Fourteen hard keys on a ball-shaped remote control must each close a contact on a circuit board, spring back and feel alike. One part under all the keys should do it. 100,000 a year.

Datum: the board's top face and centre.

- Key stems: 2.6 mm thick, ending 3.4 mm above the board. Four stand at ±5.2, ±5.2 mm. Ten stand in five pairs, at 21 mm out and 4.7 mm each side of lines 72 degrees apart, one of them at 180 degrees.
- Key travel: 0.6 mm.
- Contacts: bare tracks under each stem, to be bridged by bought carbon pills, 2.5 mm across and 0.5 mm thick.
- Posts of the shell stand round the edge and leave a radius of 27 mm free.
- Small fingers, many thousand presses, and crumbs that fall in beside the keys.

Silicone keeps its spring over many presses, and one sheet of it also shields the contacts from crumbs. The mat is pressed in a shut mould, with the carbon pills laid in so that they bond to it.

It is a disc of 26.4 mm radius and 1 mm thick, which clears the posts by 0.6 mm. Under each stem stands a dome, 7.6 mm across at its foot. Its sloping wall is about 0.7 mm thick and folds under the key, then pushes it back. The closest domes are 9.4 mm apart, so 1.8 mm of flat mat still lies between them.

A full press drives out about 12 of the 46 mm³ of air under a dome. With no way out and back for that air, the silicone would seal on the board, and suction could hold the key down. So grooves 1.5 mm wide and 0.3 mm deep in the mat's underside link all fourteen domes: a ring runs through the outer ten, and a cross runs through the inner four, over the ring and out at the mat's edge in four places. They are too shallow to let in any but the finest crumbs.

The travel comes from the heights. Each dome's tip lies 1.1 mm above the board and carries a 0.5 mm pill, which leaves 0.6 mm.

On top, a shallow cup with its floor at 3.4 mm and a rim 1 mm higher takes the end of the stem. The fourteen cups also keep the mat in place, so it needs no fixing of its own.

The model, in CadQuery:

```python
"""Key mat. Each dome folds under its key, and lays the carbon pill that is moulded to its tip on the board."""

import math

import cadquery as cq

PADS = 5
KEY_TRAVEL = 0.6
CENTRE_STEM = (5.2, 5.2)
OUTER_STEM = (21, 4.7)
STEM_D = 2.6
MAT_R, MAT_T, DOME_D, DOME_H = 26.4, 1, 7.6, 3.4
PILL_D, PILL_T = 2.5, 0.5  # carbon contact under each dome
GROOVE_W, GROOVE_H = 1.5, 0.3  # air grooves in the underside


def pad_turns():
    return [180 + k * 360 / PADS for k in range(PADS)]


def turned(x, y, angle):
    c, s = math.cos(math.radians(angle)), math.sin(math.radians(angle))
    return (x * c - y * s, x * s + y * c)


def key_spots():
    """Where the fourteen stems meet the mat."""
    centre = [turned(*CENTRE_STEM, 90 * k) for k in range(4)]
    return centre + [turned(OUTER_STEM[0], way * OUTER_STEM[1], a) for way in (1, -1) for a in pad_turns()]


foot, cup_r, tip = DOME_D / 2, STEM_D / 2 + 0.03, KEY_TRAVEL + PILL_T
dome = (
    cq.Workplane("XZ")
    .polyline([(0, tip), (PILL_D / 2, tip), (1.4, 2.5), (1.8, 2.5), (foot - 0.7, 0.7), (foot - 0.7, 0), (foot, 0), (foot, MAT_T), (2.4, 2.9), (2.35, DOME_H + 1), (cup_r, DOME_H + 1), (cup_r, DOME_H), (0, DOME_H)])
    .close()
    .revolve(360, (0, 0), (0, 1))
)
domes = cq.Workplane("XY").pushPoints(key_spots()).eachpoint(lambda loc: dome.val().moved(loc))

# a ring links the outer domes; a cross links the inner ones to it, and runs out at the edge
ring_r = math.hypot(*OUTER_STEM)
grooves = cq.Workplane("XY").circle(ring_r + GROOVE_W / 2).circle(ring_r - GROOVE_W / 2).extrude(GROOVE_H)
for turn in (45, 135):
    bar = cq.Workplane("XY").rect(2 * MAT_R + 2, GROOVE_W).extrude(GROOVE_H)
    grooves = grooves.union(bar.rotate((0, 0, 0), (0, 0, 1), turn))

mat = (
    cq.Workplane("XY")
    .circle(MAT_R)
    .pushPoints(key_spots())
    .circle(foot - 0.3)
    .extrude(MAT_T)
    .union(domes)
    .cut(grooves)
)

result = mat
```
